Background: a hand lever drives a locking bolt through a short link. This pin joins lever and link, and is the one piece removed when the bolt needs service.

Depths run down from the top of the lever's hub, on the pin's axis:

- 0 to 5.25 mm: M5 × 0.5 thread.
- 5.25 to 9.75 mm: open slot, holding a 4 mm thick link with an Ø4.05 eye that turns on the pin.
- 9.75 to 13.5 mm: Ø4 bore, then Ø3.8 to a floor at 14 mm. The hub is aluminium 7075-T6 and 15 mm high, which leaves the floor 1 mm thick.

Requirements:

- Goes in from above through a 5.5 mm hole in the housing, and is turned by a key through the same hole.
- The eye may lie up to 0.5 mm off axis at assembly; the pin must find it.
- Nothing may stand above the hub.
- Link force 1,010 N, reversing; greased; must not unscrew.
- Quantity: 600 a year.

The pin has to be a bearing, a screw and its own assembly guide, and no part of it may exceed 5.5 mm. A headless screw with a plain journal does this.

The journal is Ø3.96 and 9.2 mm long, so the thread holds it above the link and the bore below. Taken as a beam over the 4.95 mm between them, it sees 1,010 × 4.95 / 4 = 1,250 N mm, or about 205 MPa. Stainless 420, quenched and tempered, carries that and resists wear. The pin is turned from bar, and its journal is ground after hardening.

A 30° cone, 1 mm long, narrows the tip by almost 0.6 mm per side, so it enters an eye that is 0.5 mm off. The tip seats on the bore's floor, which fixes the depth and gives the thread something to tighten against. The floor is only 1 mm of aluminium, so the pin is tightened to 0.5 N m and no more. That presses the Ø2.8 tip down with about 800 N, or 90 MPa in shear round its rim. The 4 N m that an M5 set screw often gets would make it 720 MPa and punch through, as 7075-T6 shears at about 330 MPa. Thread locker keeps it there.

The M5 thread is 4.5 mm long and ends 0.3 mm below the hub's top. A socket for a 2.5 mm key is broached in it.

The part in CadQuery (millimetres):

```python
"""Crank pin."""

from math import cos, radians, tan
import cadquery as cq

HOLE_EDGE = 0.3
DRILL_POINT = 140
LEAD_ANGLE = 30
RUN = 0.04
CRANK_THREAD = 5
CRANK_THREAD_L = 4.5
CRANK_KEY = 2.5
CRANK_JOURNAL_L = 9.2
CRANK_TIP = 1
JOURNAL_D = 4
SHOULDER_EDGE = 0.2
KEY_DEPTH = 2
KEY_DRILL_DEPTH = 2.5


def point_length(d):
    return d / 2 / tan(radians(DRILL_POINT / 2))


def turned(profile):
    """The solid of a profile of (radius, z) about Z."""
    return cq.Workplane("XZ").polyline(profile).close().revolve(360, (0, 0), (0, 1))


def screwed_pin_profile(thread, thread_l, journal_l, tip):
    """(radius, z) from the journal's tip to the socket end; the shoulder is z = 0."""
    j, r = (JOURNAL_D - RUN) / 2, thread / 2
    return [(j - tip * tan(radians(LEAD_ANGLE)), -journal_l), (j, tip - journal_l), (j, 0), (r - SHOULDER_EDGE, 0), (r, SHOULDER_EDGE),
            (r, thread_l - HOLE_EDGE), (r - HOLE_EDGE, thread_l)]


thread = CRANK_THREAD
thread_l = CRANK_THREAD_L
journal_l = CRANK_JOURNAL_L
tip = CRANK_TIP
key = CRANK_KEY

drill = turned([(0, 0), (key / 2, 0), (key / 2, -KEY_DRILL_DEPTH), (0, -KEY_DRILL_DEPTH - point_length(key))])
socket = (
    cq.Workplane("XY", origin=(0, 0, thread_l))
    .polygon(6, (key + RUN) / cos(radians(30)))
    .extrude(-KEY_DEPTH)
)

pin = (
    turned([(0, -journal_l), *screwed_pin_profile(thread, thread_l, journal_l, tip), (0, thread_l)])
    .cut(drill.translate((0, 0, thread_l)))
    .cut(socket)
)

result = pin
```
